Two lenses make the diverging light of a laser fibre parallel. They need a mount that is filled on the bench and then pushed into the welding head from below.

Heights are from the top face of the block underneath, on the beam's axis.
- Head: 36 mm bore up to 55.15 mm, where its roof has a rubber ring of 1.5 mm cord; at the bottom the bore widens to 44.2 mm for 3.6 mm.
- Block underneath: its own bore is 38 mm.
- Lenses: 30 mm across, 4 mm thick at the rim, from 36 to 40 and from 44 to 48 mm, with a loose spacer between.
- Retaining ring: M32 × 0.75, 4 mm high, on top of the upper lens.

The beam is 20 mm wide at 2 kW, and stray light warms the mount. The lenses must stay centred and at their height. No chips or flakes near the glass. We make 300 heads a year.

The barrel would drop into the 38 mm bore below, so it ends in a 42 mm flange, 3 mm thick, that rests on that block's face. The top stands at 54 mm. There the rubber ring is squeezed from 1.5 to 1.15 mm, which seals the bore and pushes the barrel down onto its seat. The flange has 0.6 mm of free height above it, so only one face sets the lenses' height.

Outside it is 35.96 mm across, a close sliding fit. Inside, a 28 mm bore clears the 20 mm beam and leaves a ledge at 36 mm for the lower lens. The 30.1 mm pocket above it centres both lenses, and the M32 × 0.75 thread follows.

Brass C360 is turned from tube. It cuts a fine thread cleanly, without burrs that could shed onto the glass. It carries heat well and expands nearly as much as an aluminium head, so the fit holds when warm.

The model, in FreeCAD:

```python
"""Collimator barrel. The top face of the block underneath lies at z = -48, and +Z is up."""

import FreeCAD as App
import Part
from FreeCAD import Vector

FIT = 0.02  # off the radius of a spigot
LEAD = -0.5  # lead-in chamfer

COLLIMATOR_END = -48
LENS_D = 30
BARREL_TOP = 6
BARREL_PROFILE = [(14, COLLIMATOR_END, LEAD), (21, COLLIMATOR_END, -0.3), (21, COLLIMATOR_END + 3, -0.3), (18 - FIT, COLLIMATOR_END + 3), (18 - FIT, BARREL_TOP, -0.3), (16, BARREL_TOP),
                  (16, -2), (LENS_D / 2 + 0.05, -2), (LENS_D / 2 + 0.05, -12), (14, -12)]


def sketch(outline):
    spots, corners = [Vector(c[0], 0, c[1]) for c in outline], []
    for k, p in enumerate(spots):
        r = outline[k][2] if len(outline[k]) > 2 else 0
        if r:
            for q in (spots[k - 1], spots[(k + 1) % len(spots)]):
                corners.append(p - (q - p).normalize() * r)
        else:
            corners.append(p)
    return Part.Face(Part.makePolygon(corners + [corners[0]]))


def turn(profile):
    """Revolves a profile."""
    return sketch(profile).revolve(Vector(0, 0, 0), Vector(0, 0, 1), 360)


result = turn(BARREL_PROFILE)
Part.show(result)
```
